Rain is no concern indoors, but cleaning water gets through the 2.5 mm joint between a tow tug's lift-off hatch and the fixed nose cover, and must be led past the electrics to both sides. Take the hatch's front edge on the cover's outer face as datum, with distances measured along the cover, which falls forward at 36.5 degrees, and square to it: the fixed 2 mm cover starts 2.5 mm ahead, and two hatch hooks reach 13 mm ahead and 10 mm deep. Across the tug, the cover's inner faces lie 348 mm from the centreline and the chassis sides' outer faces 346 mm, so water has to leave between them; the number needed is 60 a year.

The slope does half the work. Because the cover falls forward at 36.5 degrees, a channel under the joint needs only a floor and a front lip; the rear can stay open. That makes it an L with one bend instead of a U with two, in 2 mm DC01, laser-cut, folded and coated.

The floor lies 14 mm below the cover's face, 4 mm under the hooks. It runs from 25 mm behind the hatch's edge to the lip 20 mm ahead, so the joint is covered on both sides and the hook's nose keeps 7 mm of room. The lip's top meets the underside of the fixed cover, where it is welded.

At 695 mm long, each end stands 347.5 mm from the centreline: 1.5 mm outside the chassis and 0.5 mm short of the cover. Water leaves there and runs down the cover's inner face.

CAD program (CadQuery, mm):

```python
"""Gutter."""

import cadquery as cq

COVER_T = 2
BEND_R = 2  # inside radius
COVER_GAP = 2
HALF = 346
GUTTER = (-25, 20, 14)

COVER_IN = HALF + COVER_GAP

back, front, deep = GUTTER
gutter = (
    cq.Workplane("XZ")
    .moveTo(front, -COVER_T)
    .lineTo(front, -deep + BEND_R)
    .tangentArcPoint((front - BEND_R, -deep), relative=False)
    .lineTo(back, -deep)
    .lineTo(back, -deep - COVER_T)
    .lineTo(front - BEND_R, -deep - COVER_T)
    .tangentArcPoint((front + COVER_T, -deep + BEND_R), relative=False)
    .lineTo(front + COVER_T, -COVER_T)
    .close()
    .extrude(COVER_IN - 0.5, both=True)
)

result = gutter
```
